This part carries a pusher motor on top of a model glider's pylon. Datum: centre of the motor's base; X up, Y across, Z aft along the shaft.

The motor is 27.7 mm across, with M3 threads 4.5 mm deep at 45° to X, one pair 19 mm apart and the other 16 mm. A 6 mm circlip sits in the middle of its base. Three 3 mm wires leave forward at X −13.7.

The pylon ends in a collar of 1 mm ABS, inner faces at Y ±17. Its rim runs straight from X 2.4, Z −38.7 to X −21.0, Z −12.7. Each side has 2.4 mm holes, for ST2.2 tapping screws, at (X, Z) = (0.8, −42.8), (−10.9, −29.8) and (−22.6, −16.8). The outer two also take the cowl's screws, and the motor must stay put with the cowl off. Above the rim, keep within Y ±18.

Expect 10 N of thrust forward, 0.2 N m of torque and about 80 °C at the motor. Yearly need: 12,000.

Heat settles the material. ABS would creep beside an 80 °C motor, so I take nylon with 30% glass, injection moulded.

The shape is a channel. A 2.5 mm web carries the motor on four 3.4 mm holes, and M3 x 6 screws then reach 3.5 mm into its threads. A 7 mm hole clears the circlip. The web's lower edge is at X −11.6, above the wires. Two cheeks run forward from the web to the collar's holes, and a 2 mm rib at the web's lower edge ties them.

Each cheek has three bosses that end at Y 16.8, 0.2 mm short of the blown wall, whose size varies. The middle one takes the mount's own screw, so the cowl can come off alone. A 1.6 mm ledge on each cheek rests on the collar's rim and sets the height before any screw goes in.

The mould draws along the shaft, and one slide a side forms bosses and ledge.

CAD program (build123d, mm):

```python
"""Motor mount. A channel in the motor's frame: the motor on its web, a rib between its cheeks, and on each cheek a ledge and three bosses."""

import math
from build123d import *

LEFT, RIGHT = -1, 1
SIDES = (LEFT, RIGHT)
Y = Vector(0, 1, 0)
SCREW_PILOT = 1.7
WALL = 1
SEAM_SLOPE = math.radians(38)  # the cowl's seam
SEAM = Plane((450, 0, 169), x_dir=(math.cos(SEAM_SLOPE), 0, -math.sin(SEAM_SLOPE)), z_dir=(math.sin(SEAM_SLOPE), 0, math.cos(SEAM_SLOPE)))
COLLAR_HALF = 18
COLLAR_TRIM = [(8, 2), (21, 9), (76, 9)]
WALL_PLAY = 0.2  # a side, for what is set into the blown wall's inside where it cannot give
BOSS_D = 5.5
THRUST = math.radians(4)
MOTOR = Plane((514, 0, 161), x_dir=(-math.sin(THRUST), 0, math.cos(THRUST)), z_dir=(math.cos(THRUST), 0, math.sin(THRUST)))
MOTOR_HOLES = [(45, 19), (135, 16), (225, 19), (315, 16)]  # M3: angle, circle
MOUNT_THICK, MOUNT_WALL, MOUNT_HALF, MOUNT_TOP, MOUNT_BOTTOM = 2.5, 2, 13.5, 10.8, -11.6
MOUNT_CHEEK_TOP, MOUNT_TAB, MOUNT_RIB = 4, 10.5, 24  # the web rises between the cheeks to this half-width; depth of the rib that ties them
MOUNT_SCREW, MOUNT_LEDGE = (40.5, 5), (25, 60, 1.6)  # its own screws, under the cowl; the ledges that sit on the collar's rim: from, to, thickness
MOUNT_CORNER, MOTOR_CLEAR, SHAFT_CLEAR = 2, 3.4, 7
COWL_SCREWS = [(23, 5), (58, 5)]  # along the seam, and above it


def rod(start, way, d, length, end_d=None):
    """A cylinder, or a cone that ends at end_d."""
    at = Plane(start, z_dir=way)
    return Solid.make_cone(d / 2, end_d / 2, length, at) if end_d else Solid.make_cylinder(d / 2, length, at)


def cored(start, way, d, length):
    """A moulded hole that is d across at start, and opens along way with half a degree of draft."""
    return rod(start, way, d, length, d + 0.019 * length)


def tapered(*outlines):
    """A body with straight flanks through flat outlines."""
    return Solid.make_loft([o if isinstance(o, Wire) else Wire.make_polygon(o) for o in outlines], ruled=True)


def oblong(x, y, z, less=0.0):
    """A level rectangle between two values of x and of y, drawn in all round by less."""
    (x0, x1), (y0, y1) = sorted(x), sorted(y)
    return [(x0 + less, y0 + less, z), (x1 - less, y0 + less, z), (x1 - less, y1 - less, z), (x0 + less, y1 - less, z)]


def drafted(x, y, start, end, opens=False):
    """A block that narrows from the height start to the height end, or a pocket that opens."""
    return tapered(oblong(x, y, start), oblong(x, y, end, abs(end - start) * math.tan(math.radians(0.7)) * (-1 if opens else 1)))


def both_sides(half):
    return [*half, *((x, -y) for x, y in half[::-1])]


def on_seam(along, above, y=0):
    return SEAM.from_local_coords((along, y, above))


def on_mount(along, above, y=0):
    """A point of the cowl's seam, in the motor's frame."""
    return MOTOR.to_local_coords(on_seam(along, above)) + Y * y


def cheek_inside(z):
    """The y of a cheek's inner face, which has draft."""
    return MOUNT_HALF - MOUNT_WALL - (z + MOUNT_THICK) * math.tan(math.radians(0.6))


def mount_pilots(side):
    return [cored(on_mount(*at, side * (MOUNT_HALF - MOUNT_WALL)), Y * side, SCREW_PILOT - 0.1, 8) for at in (*COWL_SCREWS, MOUNT_SCREW)]


def motor_holes():
    return [(circle / 2 * math.cos(math.radians(a)), circle / 2 * math.sin(math.radians(a))) for a, circle in MOTOR_HOLES]


(front, h), (back, _), rim = *COWL_SCREWS, COLLAR_TRIM[-1][1]
under, reach, (first, last, thick) = -MOUNT_THICK, COLLAR_HALF - WALL - WALL_PLAY, MOUNT_LEDGE
foot = [on_mount(*at) for at in ((front - 4, h + 4), (front - 4, h - 4), (back + 4, h - 4), (back + 4, h + 6))]
outline = [(MOUNT_CHEEK_TOP, under), *((p.X, p.Z) for p in foot), (MOUNT_BOTTOM, under)]
with BuildPart() as mount:
    with BuildSketch() as web:
        Polygon(*both_sides([(MOUNT_BOTTOM, -MOUNT_HALF), (MOUNT_CHEEK_TOP, -MOUNT_HALF), (MOUNT_TOP, -MOUNT_TAB)]), align=None)
        fillet(web.vertices().group_by(Axis.X)[-1], MOUNT_CORNER)
        Circle(SHAFT_CLEAR / 2, mode=Mode.SUBTRACT)  # clears the shaft's circlip
        with Locations(*motor_holes()):
            Circle(MOTOR_CLEAR / 2, mode=Mode.SUBTRACT)
    extrude(amount=under)
    for side in SIDES:
        add(tapered([(x, side * cheek_inside(z), z) for x, z in outline], [(x, side * MOUNT_HALF, z) for x, z in outline]))
        add([rod(on_mount(*at, side * (MOUNT_HALF - 0.5)), Y * side, BOSS_D, reach - MOUNT_HALF + 0.5, BOSS_D - 0.2) for at in (*COWL_SCREWS, MOUNT_SCREW)])
        add(tapered(*([on_mount(u, v, side * y) for u, v in ((first + less, rim), (last - less, rim), (last - less, rim + thick - less), (first + less, rim + thick - less))] for y, less in ((MOUNT_HALF - 0.5, 0), (COLLAR_HALF - 0.2, 0.2)))))
        add(mount_pilots(side), mode=Mode.SUBTRACT)
    add(drafted((MOUNT_BOTTOM, MOUNT_BOTTOM + MOUNT_WALL), (0.5 - MOUNT_HALF, MOUNT_HALF - 0.5), under, -MOUNT_RIB))

result = mount.part
```
